A pallet lift climbs its column on a welded slide, and this part is one of the slide's two flanks, joining guide blocks, back plate and load arm. Measured from the column's axis (y, negative toward the load) and the platform's underside (z), it meets two guide blocks at z 100 and 590, each with four M10 screws 72 mm apart in y and 52 in z; a back plate whose front face is at y 165, from z 30 to 700; and the arm's 200 mm high flange, with M12 screws at y −75 and 128, z 25 and 175, and 16 mm shear pins at y 91, z 25 and y −38, z 175. The arm brings 4 kN m and 5 kN into this flank, a cross tube fills the space ahead of y −115 up to z 200, and 140 are needed a year.

The flank has to pass a 4 kN m moment from the arm to two guide blocks 490 mm apart. All its joints lie in one plane, so a flat plate does the work: 12 mm S235, laser-cut, then drilled and tapped.

The pins lie 198 mm apart, so the moment alone puts about 4 kN m / 0.198 m = 20 kN on each. In 12 mm of plate that presses on the hole with 20,000 / (16 × 12) = 104 MPa. The same thickness gives the M12 screws almost one diameter of thread. The pin holes are reamed together with the arm's flange, so that both pins bear without play.

The foot reaches forward to y −100, which leaves 25 mm beyond the front screws and 15 mm to the cross tube. Above the arm only the block needs support, so the front edge steps back at 45° to y −55. The rear edge runs straight at y 165, for the weld to the back plate. The block screws pass through 11 mm holes, which leaves room to align the slide.

CAD program (CadQuery, mm):

```python
"""Slide side."""

import cadquery as cq

CLEAR = {3: 3.2, 4: 4.5, 5: 5.5, 6: 6.6, 8: 9, 10: 11, 12: 13.5, 16: 17.5, 20: 22}  # ISO 273


def row(count, pitch, middle=0):
    """Evenly spaced places about a middle."""
    return [middle + (k - (count - 1) / 2) * pitch for k in range(count)]


def grid(xs, ys):
    return [(x, y) for x in xs for y in ys]


def shifted(points, x, y):
    return [(x + u, y + v) for u, v in points]


GUIDE_30 = {"along": 52, "across": 72}
SHEAR_PIN_D = 16
SLIDE_H, SLIDE_T = 700, 12
SLIDE_FRONT, SLIDE_TOE, SLIDE_BACK = -55, -100, 165
LIFT_BLOCK_ZS = (100, 590)
CHEEK_YS = (-75, 128)
CHEEK_ZS = (25, 175)
CHEEK_PIN_STEP = 37
CHEEK_SCREWS = grid(CHEEK_YS, CHEEK_ZS)
CHEEK_PINS = ((CHEEK_YS[1] - CHEEK_PIN_STEP, CHEEK_ZS[0]), (CHEEK_YS[0] + CHEEK_PIN_STEP, CHEEK_ZS[1]))  # carry the platform's moment by form
PLATFORM_H = 200


def block_screws(guide, upright=False):
    pitches = (guide["across"], guide["along"]) if upright else (guide["along"], guide["across"])
    return grid(*(row(2, p) for p in pitches))


lift_screws = [p for z in LIFT_BLOCK_ZS for p in shifted(block_screws(GUIDE_30, upright=True), 0, z)]

result = (
    cq.Workplane("YZ")
    .polyline([(SLIDE_TOE, 0), (SLIDE_BACK, 0), (SLIDE_BACK, SLIDE_H), (SLIDE_FRONT, SLIDE_H),
               (SLIDE_FRONT, PLATFORM_H + SLIDE_FRONT - SLIDE_TOE), (SLIDE_TOE, PLATFORM_H)])
    .close()
    .pushPoints(lift_screws).circle(CLEAR[10] / 2)
    .pushPoints(CHEEK_SCREWS).circle(12 / 2)
    .pushPoints(CHEEK_PINS).circle(SHEAR_PIN_D / 2)
    .extrude(SLIDE_T / 2, both=True)
)
```
